Lower arm of a palletizing robot, 300 a year. Datum: shoulder axis and middle plane; x right, y forward, z up, mm.

- Right: reducer carrier at x 138; 80 spigot, eighteen M16 on 164 and 110 circles, 12 pin at 56. Peak 10,700 N m.
- Left: 250 x 24 bearing outer ring, x −218 to −194, and its clamp ring, ten M5 on a 304 circle. A 232 mm crank hub turns between the legs, x −150 to 14; its heel, x −78 to −8, sweeps 191 mm from the axis.
- Elbow, z 1,250: forearm hub 200 across, 192 wide; two flanged stubs, 70 shank, six M10 on a 98 circle, seated at x ±160. A balancer pulls 16.6 kN at x 276.
- Turret buffers meet it at y −205, z −41, x 100 (from below), and at y 114, z 205, x 85 and −110.
- Forearm buffers, M12 studs: x −25, y −90, z 968; x 0, y 101, z 930, looking 15 degrees upward.
- A 23 mm cable bundle climbs inside.
- Mastering pins, 8 mm: from the right through the turret's cheek at y 55, z 212; from the front into the crank at x −182, z 0.
- A user's brackets: two M12 on the right side, y −38, z 480 and 790.

This arm moves on every cycle and has to be hollow for the cables, so it is a cored sand casting in heat-treated A356, parted in the plane of its two pivots.

Both ends are forks. The lower one straddles the crank; its right leg bolts to the reducer and its left leg rides on the bearing. The upper gap is 202 mm, 5 mm clear of the forearm hub on each side.

Between them runs a box about 260 mm wide and 180 mm deep with 12 mm walls. Peak torque means 8.6 kN across the elbow. At the lower hand hole that is 7.2 kN m on about 430 cm³, or 17 MPa; the offset balancer adds about 6 MPa sideways.

Two 150 x 90 mm hand holes in the front wall and a cable way through each crotch hold the long core in the mould, and later let a hand reach the cable clips. Ribs back the wall behind both forearm buffers. A spur behind the right leg meets the rear turret buffer.

The two M12 holes for a user's brackets would find only about 9 and 11 mm of thread in the plain right wall, and a fully tightened screw could strip them. So each has a boss inside the wall, about 30 mm wide, that reaches in to x 103 and gives the full 24 mm of thread, twice the screw's diameter. The bosses run on to the rear wall so that the core box still draws.

The part in CadQuery (millimetres):

```python
"""Lower arm."""

import math
import cadquery as cq

RIGHT, LEFT, AHEAD, BACK, UP = (cq.Vector(*v) for v in ((1, 0, 0), (-1, 0, 0), (0, 1, 0), (0, -1, 0), (0, 0, 1)))


class Ream:
    """Dowel holes; out points away from the metal; point: the angle of the drill that goes first."""

    def __init__(self, spots, out, d, depth, point=140):
        self.spots, self.out, self.d, self.depth, self.point = spots, out, d, depth, point


class Tap:
    """Tapped holes, drilled three pitches deeper, or on as a grease way."""

    def __init__(self, spots, out, d, depth, drilled=0):
        self.spots, self.out, self.d, self.depth, self.drilled = spots, out, d, depth, drilled


class Seat:
    """Stepped bores with a lead-in: (diameter, depth) from the face inward."""

    def __init__(self, spots, out, steps):
        self.spots, self.out, self.steps = spots, out, steps


PITCH = {3: 0.5, 4: 0.7, 5: 0.8, 6: 1, 8: 1.25, 10: 1.5, 12: 1.75, 16: 2, 20: 2.5, 30: 2}
LEAD_IN = 0.6  # chamfer on bores, spigots and shaft ends
EDGE_BREAK = 0.4  # on cut edges that a hand meets
SNUG = 0.04  # comes off each bearing seat, N7 to P7
REAM_PAST = 3  # the drill goes this far past the reamer
DRAFT = 2


def facing(at, out, across=None):
    """The plane through at that looks along out."""
    return cq.Plane(at, across or (AHEAD if abs(out.x) > 0.9 else RIGHT), out)


def tilted(angle):
    """The direction ahead, turned up by angle."""
    return cq.Vector(0, math.cos(math.radians(angle)), math.sin(math.radians(angle)))


def polar(r, angle):
    return cq.Vector(r * math.cos(math.radians(angle)), r * math.sin(math.radians(angle)), 0)


def ring(at, out, circle, count, phase=0):
    """Spots evenly spaced on a bolt circle."""
    return [facing(at, out).toWorldCoords(polar(circle / 2, phase + 360 * k / count)) for k in range(count)]


ARM = 1250
ARM_FACE, CRANK_FACE = 138, -222  # where the two arm reducers bear
REDUCER_SPIGOT = 5
ARM_SPIGOT = 80
CARRIER_ROWS = [(164, (-27, -9, 9, 27)), (110, (-22, 22))]  # six screws pass through each of the carrier's posts, between the crankshafts: circle, angles
CARRIER_DOWEL = 56  # from the axis of an arm reducer to the dowel that clocks its link
ZERO_PIN = 8  # two reamed holes across each axis line up at its zero, and take the mastering pin


class Ring:
    def __init__(self, bore, od, wide):
        self.bore, self.od, self.wide = bore, od, wide


CRANK_BEARING = Ring(200, 250, 24)
LARGE_SEAL = Ring(70, 100, 10)
BUFFER_D = 80
BUFFER_THREAD = 12
BUFFER_STUD = 20


def post_spots(at, out):
    """The three groups of screws of an arm reducer; the first stands round the dowel."""
    plane = facing(at, out)
    return [plane.toWorldCoords(polar(circle / 2, post + angle)) for post in (90, 210, 330) for circle, angles in CARRIER_ROWS for angle in angles]


def buffer_taps(spots, out, drilled=0):
    return Tap([cq.Vector(*at) for at in spots], out, BUFFER_THREAD, BUFFER_STUD + 3, drilled)


STUB_FLANGE = 124
STUB_CIRCLE = 98
EAR_FACE = 160


def stub_seat(name, at, out, deep):
    return {name: Seat([cq.Vector(*at)], out, [(LARGE_SEAL.bore, deep)]), name + " screws": Tap(ring(at, out, STUB_CIRCLE, 6), out, 10, 24)}


SHOULDER_ZERO = cq.Vector(0, 55, 212)
ARM_ROWS = [(0, -215, 135, 160), (60, -213, 135, 153), (130, -197, 135, 131), (200, -168, 135, 112), (280, -143, 135, 101), (380, -134, 134, 97),
            (700, -130, 130, 90), (950, -134, 134, 86), (1080, -150, 150, 86), (1170, -157, 157, 87), (ARM, -157, 157, 88)]
ARM_EDGE, ARM_WALL, ARM_HOLLOW = 22, 12, (218, 1062)
ARM_RIB_T, ARM_RIB_H, ARM_RIB_Z = 17, 43, 20  # on each side of the rear buffer's stud
LEG_FACE = CRANK_FACE + 4
ELBOW_ZERO_X = -182
LOW_FORK = [(-160, -220), (80, -220), (80, 196), (-92, 196), (-160, 70)]  # x, z
CROTCH_SLOPE = 10  # the low crotch rises toward the back, to clear the crank when the arms fold
HIGH_FORK, HIGH_CROTCH, FRONT_CROTCH = 101, 1118, 1085
ARM_WAYS = [(42, 155, 85, (64, 110)), (0, 1040, 115, (110, 132))]  # cable ways through the two crotches: x, z, length, size; the low one keeps the harness beside the crank's heel
HAND_HOLE, HAND_HOLES_Z = (150, 90), (480, 790)  # in the front wall
ARM_MOUNTS = [cq.Vector(128, -38, z) for z in HAND_HOLES_Z]
ELBOW_CLIP_LEAN = 30  # the clip in the high crotch points the harness behind the forearm's hub
SPUR_X, SPUR = 107, [(-110, 43, -44, 120), (-248, 35, -40, -6)]  # behind the right leg, for the back stop: y, width, from and to in z
CLAMP_RING, CLAMP_RING_CIRCLE, CLAMP_RING_SCREWS = Ring(240, 314, 2.5), 304, 10  # holds the crank bearing's outer ring to its shoulder
ARM_CUTS = {
    "pilot": Seat([RIGHT * ARM_FACE], RIGHT, [(ARM_SPIGOT, REDUCER_SPIGOT + 1)]),
    "carrier screws": Tap(post_spots(RIGHT * ARM_FACE, RIGHT), RIGHT, 16, 43, 47),  # they stay blind in the leg
    "clock": Ream([cq.Vector(ARM_FACE, 0, CARRIER_DOWEL)], RIGHT, 12, 16),
    "grease": Tap([RIGHT * LOW_FORK[1][0]], LEFT, 8, 10, 54),  # inlet on the reducer's output side
    "ring screws": Tap(ring(RIGHT * LEG_FACE, LEFT, CLAMP_RING_CIRCLE, CLAMP_RING_SCREWS, 180 / CLAMP_RING_SCREWS), LEFT, 5, 16),
    "back stop": buffer_taps([(-25, -90, 968)], BACK), "front stop": buffer_taps([(0, 101, 930)], tilted(15)),  # for the forearm
    "shoulder zero": Ream([SHOULDER_ZERO + RIGHT * ARM_FACE], RIGHT, ZERO_PIN, 18), "elbow zero": Ream([cq.Vector(ELBOW_ZERO_X, ARM_ROWS[0][3] + 1, 0)], AHEAD, ZERO_PIN, 44),
    "bearing": Seat([RIGHT * LEG_FACE], LEFT, [(CRANK_BEARING.od - 2 * SNUG, CRANK_BEARING.wide), (238, 88)]),  # tighter, as aluminium grows away from steel
    "spots": Seat([at + RIGHT * 6 for at in ARM_MOUNTS], RIGHT, [(26, 6)]), "mounts": Tap(ARM_MOUNTS, RIGHT, 12, 24),
    "clips": Tap([cq.Vector(0, -60, z) for z in HAND_HOLES_Z], AHEAD, 8, 17),
    "elbow clip": Tap([cq.Vector(-8, -54, ARM - 175)], tilted(ELBOW_CLIP_LEAN), 8, 17),
    **stub_seat("right", (EAR_FACE, 0, ARM), RIGHT, 61), **stub_seat("left", (-EAR_FACE, 0, ARM), LEFT, 61)}


def polygon(points, plane, radius):
    """A flat face with rounded corners; those on the plane's x axis stay sharp."""
    face = cq.Face.makeFromWires(cq.Wire.makePolygon([cq.Vector(x, y, 0) for x, y in points], close=True))
    return face.fillet2D(radius, [v for v in face.Vertices() if abs(v.Center().y) > 1]).moved(cq.Location(plane))


def oblong(size, radius, plane):
    x, y = size[0] / 2, size[1] / 2
    return polygon([(-x, -y), (x, -y), (x, y), (-x, y)], plane, radius)


def drafted(size, radius, plane, height):
    """A rounded block that narrows away from its plane."""
    return cq.Solid.extrudeLinear(oblong(size, radius, plane), plane.zDir * height, taper=DRAFT)


def loft(faces, ruled=False):
    return cq.Solid.makeLoft([face.outerWire() for face in faces], ruled)


def row_at(rows, s):
    """The sizes at s, on curves through the rows that never overshoot them."""
    rates = [[(v - u) / (b[0] - a[0]) for u, v in zip(a, b)] for a, b in zip(rows, rows[1:])]
    slopes = [rates[0], *([2 * p * q / (p + q) if p * q > 0 else 0 for p, q in zip(a, b)] for a, b in zip(rates, rates[1:])), rates[-1]]
    k = max(i for i in range(len(rates)) if i == 0 or rows[i][0] <= s)
    h = rows[k + 1][0] - rows[k][0]
    t = (s - rows[k][0]) / h
    return [(1 + 2 * t) * (1 - t) ** 2 * a + t * (1 - t) ** 2 * h * p + t * t * (3 - 2 * t) * b + t * t * (t - 1) * h * q for a, b, p, q in zip(rows[k], rows[k + 1], slopes[k], slopes[k + 1])][1:]


def box_corners(low, high, half):
    """The corners of a box from low to high along the parting, which leans in to each side of it."""
    lean = half * math.tan(math.radians(DRAFT))
    return [(low, 0), (low + lean, -half), (high - lean, -half), (high, 0), (high - lean, half), (low + lean, half)]


def box_section(z, low, high, half, edge, wall=0):
    """A rounded box section at z."""
    return polygon(box_corners(low + wall, high - wall, half - wall), facing(UP * z, UP), edge - wall)


def flowing(rows, edge, span, wall=0):
    """A smooth link through its rows, or with wall the room inside it."""
    count = round((span[1] - span[0]) / 55)
    return loft([box_section(s, *row_at(rows, s), edge, wall) for s in (span[0] + (span[1] - span[0]) * k / count for k in range(count + 1))])


def hole_outline(cut):
    """Half the section of one hole: radius, and height over its face."""
    if isinstance(cut, Seat):
        r = cut.steps[0][0] / 2
        points, top = [(0, 0), (r + LEAD_IN, 0)], LEAD_IN
        for d, depth in cut.steps:
            points, top = points + [(d / 2, -top), (d / 2, -depth)], depth
        return points + [(0, -top)]
    over = 1 if isinstance(cut, Ream) else 0  # some start on a sloping skin
    points = [(0, over), (cut.d / 2, over), (cut.d / 2, -cut.depth)]
    d, depth = pilot_hole(cut)
    point = cut.point if isinstance(cut, Ream) else 140
    return points + [(d / 2, -cut.depth), (d / 2, -depth), (0, -depth - d / 2 * math.tan(math.radians(90 - point / 2)))]


def pilot_hole(cut):
    """Diameter and depth of the drill that goes before a tap or a reamer."""
    return (cut.d - PITCH[cut.d], cut.drilled or cut.depth + 3 * PITCH[cut.d]) if isinstance(cut, Tap) else (cut.d - (0.3 if cut.d <= 13 else 0.25), cut.depth + REAM_PAST)


def holes(*cuts):
    """The metal that these features take away."""
    metal = []
    for cut in cuts:
        hole = cq.Workplane("XZ").polyline(hole_outline(cut)).close().revolve(360, (0, 0, 0), (0, 1, 0)).val()
        metal += [hole.moved(cq.Location(facing(at, cut.out))) for at in cut.spots]
    return metal


def pads(cut, d, deep, draft=DRAFT):
    """Cast bosses under the faces of a feature."""
    boss = cq.Solid.makeCone(d / 2 + deep * math.tan(math.radians(draft)), d / 2, deep, cq.Vector(0, 0, -deep))
    return [boss.moved(cq.Location(facing(at, cut.out))) for at in cut.spots]


def fork_gap(outline_at):
    """The gap of a fork, which opens from the parting to the back and to the front."""
    return loft([polygon(outline_at(y, abs(y) * math.tan(math.radians(DRAFT))), facing(AHEAD * y, BACK), 18) for y in (-170, 0, 170)], ruled=True)


def lower_arm_skin():
    def low_fork(y, more):
        rise = max(more, -y * math.tan(math.radians(CROTCH_SLOPE)))
        return [(x + more * i, z + up) for (x, z), (i, up) in zip(LOW_FORK, ((-1, 0), (1, 0), (1, rise), (-0.6, rise), (-1, 0.26 * more)))]

    def high_fork(y, more):
        x, z = HIGH_FORK + more, HIGH_CROTCH - (more if y <= 0 else 2 * (HIGH_CROTCH - FRONT_CROTCH))
        return [(-x, z), (x, z), (x, ARM + 150), (-x, ARM + 150)]

    low, high = (box_corners(*row[1:]) for row in (ARM_ROWS[0], ARM_ROWS[-1]))
    ends = [cq.Solid.revolve(polygon(half, facing(UP * z, UP), ARM_EDGE), 180, UP * z, UP * z + RIGHT)
            for z, half in ((0, low[:4]), (ARM, [*high[3:], high[0]]))]  # the round ends
    skin = flowing(ARM_ROWS, ARM_EDGE, (0, ARM)).fuse(*ends).clean()
    skin = skin.fuse(*pads(ARM_CUTS["pilot"], 264, 14), *pads(ARM_CUTS["bearing"], CLAMP_RING.od + 1, 40),
                     *pads(ARM_CUTS["right"], STUB_FLANGE + 4, 12), *pads(ARM_CUTS["left"], STUB_FLANGE + 4, 12)).clean()
    skin = skin.cut(fork_gap(low_fork), fork_gap(high_fork)).clean()
    spur = loft([oblong((wide, top - bottom), 6, facing((SPUR_X, y, (bottom + top) / 2), BACK)) for y, wide, bottom, top in SPUR])
    skin = skin.fuse(spur).clean()
    return skin.fuse(*pads(ARM_CUTS["back stop"], BUFFER_D + 2, 12, 20), *pads(ARM_CUTS["front stop"], BUFFER_D + 2, 36, 20)).clean()


def arm_openings():
    """The two cable ways and the two hand holes, on which the core rests."""
    ways = [cq.Solid.extrudeLinear(box_section(z, x - wide / 2, x + wide / 2, deep / 2, 30), UP * length) for x, z, length, (wide, deep) in ARM_WAYS]
    return ways + [drafted(HAND_HOLE, HAND_HOLE[1] / 2 - 1, facing((0, 60, z), AHEAD, UP), 70) for z in HAND_HOLES_Z]


def lower_arm_room():
    below = cq.Workplane(facing((0, -5, ARM_HOLLOW[0]), tilted(90 - CROTCH_SLOPE))).rect(800, 800).extrude(-200).val()
    room = flowing(ARM_ROWS, ARM_EDGE, ARM_HOLLOW, ARM_WALL).cut(below)
    room = room.fuse(*arm_openings()).clean()
    room = room.cut(*pads(ARM_CUTS["clips"], 22, 30), *pads(ARM_CUTS["elbow clip"], 24, 50, ELBOW_CLIP_LEAN + DRAFT)).clean()
    # a rib across the wall behind the front buffer
    room = room.cut(cq.Workplane("YZ", origin=(0, 86, ARM_CUTS["front stop"].spots[0].z)).circle(76 / 2).extrude(EAR_FACE, both=True).val()).clean()
    back = ARM_CUTS["back stop"]
    # no riser reaches the rear wall, so it has two thin ribs, and a boss for the buffer's stud
    for z in (-ARM_RIB_Z, ARM_RIB_Z):
        room = room.cut(drafted((2 * EAR_FACE, ARM_RIB_T), 2, facing((0, -86, back.spots[0].z + z), AHEAD), ARM_RIB_H)).clean()
    room = room.cut(*pads(back, 2 * ARM_RIB_Z, ARM_RIB_H)).clean()
    for at in ARM_MOUNTS:  # a boss behind each thread for a user's brackets; it runs on to the rear wall, so that the core box draws
        room = room.cut(drafted((54, 34), 5, facing((at.x, -86, at.z), AHEAD), 63)).clean()
    return room


rims = [ARM_CUTS[name].spots[0] for name in ("pilot", "bearing", "right", "left")]
arm = (
    cq.Workplane(obj=lower_arm_skin())
    .edges("%CIRCLE")
    .filter(lambda e: any((e.Center() - at).Length < 0.01 for at in rims))
    .chamfer(EDGE_BREAK)
)
arm = arm.val().cut(lower_arm_room()).clean()
arm = arm.cut(*holes(*ARM_CUTS.values())).clean()

result = cq.Workplane(obj=arm)
```
